Each levelling rod of a palletizing robot ends in a bearing housing that swings on a fixed pin. Measure from the housing's inner end, z = 0, which runs 4 mm clear of the boss that holds the pin.

What it meets:
- two sealed ball bearings 25 × 52 × 15, their inner rings clamped between z = 6 and z = 36
- the pin, 30 mm thick up to z = 6
- a washer on the pin's end, 32 mm across and 6 thick, with a flush screw
- a cap at the outer end, 4 mm thick, whose 12 mm collar also holds the outer rings; four countersunk M3 × 10 screws on a 61 mm circle
- the rod, a steel tube 40 mm high that meets it square at z = 24 and is welded on

Load: 18 kN across the axis if the arm is driven into a stop. Dusty room. Four per robot, 1,200 a year.

It has to be welded to a steel tube, so it is mild steel S235, turned from bar. Welding pulls a ring out of round. The bearing seat is therefore turned with stock left in it and bored to 51.98 mm after welding, which gives the outer rings a light press.

At the inner end, a lip 6 mm thick with a 44 mm bore stops the outer ring and clears the 30 mm pin. The two bearings fill the next 30 mm. Another 12 mm makes room for the pin's washer and the cap's collar, so the eye is 48 mm long.

The outside is 70 mm. That leaves a 9 mm wall, and the M3 threads on their 61 mm circle have 3 mm of metal on either side. They are 7 mm deep.

CAD program (build123d, mm):

```python
"""Rod eye."""

import math
from collections import namedtuple
from build123d import *

def polar(radius, angle, centre=(0, 0)):
    return centre[0] + radius * math.cos(math.radians(angle)), centre[1] + radius * math.sin(math.radians(angle))


def spread(count, first=0):
    return [first + 360 * k / count for k in range(count)]


def circle(diameter, angles, centre=(0, 0)):
    return [polar(diameter / 2, a, centre) for a in angles]


PRESS = 0.02
PITCHES = {3: 0.5, 4: 0.7, 5: 0.8, 6: 1, 8: 1.25, 10: 1.5, 12: 1.75, 16: 2}
TAP_DRILLS = {3: 2.5, 4: 3.3, 5: 4.2, 6: 5, 8: 6.8, 10: 8.5, 12: 10.2, 16: 14}
Screw = namedtuple("Screw", "size length kind", defaults=["ISO4762"])
Bearing = namedtuple("Bearing", "name bore outside width race grams")
EYE_BEARING = Bearing("ball bearing 6205-2RS 25x52x15", 25, 52, 15, 33.6, 128)  # sealed and greased for life
HUB_BEARING = Bearing("tapered roller bearing 32010X 50x80x20", 50, 80, 20, 66, 380)
NOSE_BEARING = Bearing("ball bearing 6207-2RS 35x72x17", 35, 72, 17, 47, 290)
EYE_SEAT, HUB_SEAT, NOSE_SEAT = (bearing.outside - PRESS for bearing in (EYE_BEARING, HUB_BEARING, NOSE_BEARING))
EYE = (70, 48)
EYE_LIP = (44, 6)
EYE_CAP, EYE_HOLES, EYE_CAP_SCREW = 4, circle(61, spread(4, 45)), Screw(3, 10, "ISO10642")


def outline(corners):
    """A face in XY from corners (x, y) or (x, y, radius)."""
    if sum(a[0] * b[1] - a[1] * b[0] for a, b in zip(corners, corners[1:] + corners[:1])) < 0:
        corners = corners[::-1]
    points, runs = [Vector(c[0], c[1]) for c in corners], []
    for k, (corner, p) in enumerate(zip(corners, points)):
        a, b = (points[k - 1] - p).normalized(), (points[(k + 1) % len(points)] - p).normalized()
        r, half = corner[2] if len(corner) > 2 else 0, math.radians(a.get_angle(b)) / 2
        runs.append((p + a * (r / math.tan(half)), p + (a + b).normalized() * (r / math.sin(half) - r), p + b * (r / math.tan(half))) if r else (p,))
    edges = []
    for run, following in zip(runs, runs[1:] + runs[:1]):
        if len(run) == 3:
            edges.append(Edge.make_three_point_arc(*run))
        edges.append(Edge.make_line(run[-1], following[0]))
    return Face(Wire(edges))


def revolved(corners, at=Plane.XY):
    """A round body about z from corners (radius, z) or (radius, z, fillet)."""
    return at.location * Solid.revolve(Plane.XZ.location * outline(corners), 360, Axis.Z)


def broken(corners):
    """A turned profile, with the corners (radius, z, size) chamfered."""
    out = []
    for k, c in enumerate(corners):
        p = Vector(c[0], c[1])
        near = [p + (Vector(*n[:2]) - p).normalized() * c[2] for n in (corners[k - 1], corners[(k + 1) % len(corners)])] if len(c) > 2 else [p]
        out += [(round(q.X, 3), round(q.Y, 3)) for q in near]
    return out


def cut(tool, face=Plane.XY, points=((0, 0),)):
    add([face.location * Pos(*p) * tool for p in points], mode=Mode.SUBTRACT)


def thread_depth(screw, grip):
    return math.ceil(screw.length - grip + 2 * PITCHES[screw.size])


def pilot_depth(size, depth):
    return math.ceil(depth + 2 * PITCHES[size])


def tap_drill(size, pitch=None):
    return size - pitch if pitch else TAP_DRILLS[size]


def tapped(face, points, size, depth, through=None, pitch=None):
    """Threads to depth, coarse unless a pitch is given; the tap drill goes two pitches deeper, or through."""
    core, deep = tap_drill(size, pitch) / 2, through or pilot_depth(size, depth)
    cut(revolved([(0, 0), (size / 2, 0), (size / 2, -depth), (core, -depth), (core, -deep), (0, -deep - 0.364 * core)]), face, points)


EYE_PROFILE = broken([(EYE_LIP[0] / 2, 0, 0.5), (EYE[0] / 2, 0, 1.5), (EYE[0] / 2, EYE[1], 0.5), (EYE_SEAT / 2, EYE[1], 1), (EYE_SEAT / 2, EYE_LIP[1]), (EYE_LIP[0] / 2, EYE_LIP[1])])


def turn(profile):
    """Revolves a profile into the piece being built."""
    add(revolved(profile))


with BuildPart() as eye:
    turn(EYE_PROFILE)
    tapped(Plane.XY.offset(EYE[1]), EYE_HOLES, EYE_CAP_SCREW.size, thread_depth(EYE_CAP_SCREW, EYE_CAP))

result = eye.part
```
